- Ring around each pivot of a network module's handle; it fills the length between the lug and the head of the pivot pin, and is clamped there.
- Datum: the lug's outer face and the pivot axis.
- Pin: knurled shank of 1.08 mm; head 2.0 mm across and 0.3 mm high, its underside 0.65 mm from the lug. The head should not stand out by more than 0.1 mm.
- Handle: turns about the same axis. Its crossbar passes 1.6 mm from the axis and bends outwards and away, so that at the lug's face it is 1.7 mm from the axis, and 2.17 mm at 0.55 mm further out. The ring must not touch it.
- The next module leaves 1.1 mm outside the lug's face.
- Indoor use, 0 to 70 °C.
- Needed: 600,000 a year.

The handle's bend sets the shape. A plain ring of 3.8 diameter has a radius of 1.9 and would strike the handle, which is only 1.7 from the axis at the lug's face. A 0.55 chamfer on that side brings the radius down to 1.35 there. The ring reaches its full 1.9 at 0.55 out, where the handle has moved off to 2.17.

It is 0.9 thick with a counterbore 0.25 deep, which leaves the 0.65 that the pin's head clamps. The head then stands out by 0.05. The counterbore is 2.2 wide for the 2.0 head, and the 1.3 bore lets the knurl through without cutting the plastic.

I mould it in black acetal, with the die parted on the outer face. It carries no working load.

CAD program (CadQuery, mm):

```python
"""Collar."""

import cadquery as cq

PLAY = 0.1
COLLAR_D, COLLAR_T, COLLAR_HOLE, COLLAR_SINK, COLLAR_EDGE = 3.8, 0.9, 1.3, 0.25, 0.55
PIN_HEAD = 2

collar = (
    cq.Workplane("XY")
    .circle(COLLAR_D / 2)
    .extrude(COLLAR_T)
    .faces("<Z")
    .edges()
    .chamfer(COLLAR_EDGE)  # clears the bend of the bail's arm
    .faces(">Z")
    .workplane(origin=(0, 0, COLLAR_T))
    .cboreHole(COLLAR_HOLE, PIN_HEAD + 2 * PLAY, COLLAR_SINK)
)

result = collar
```
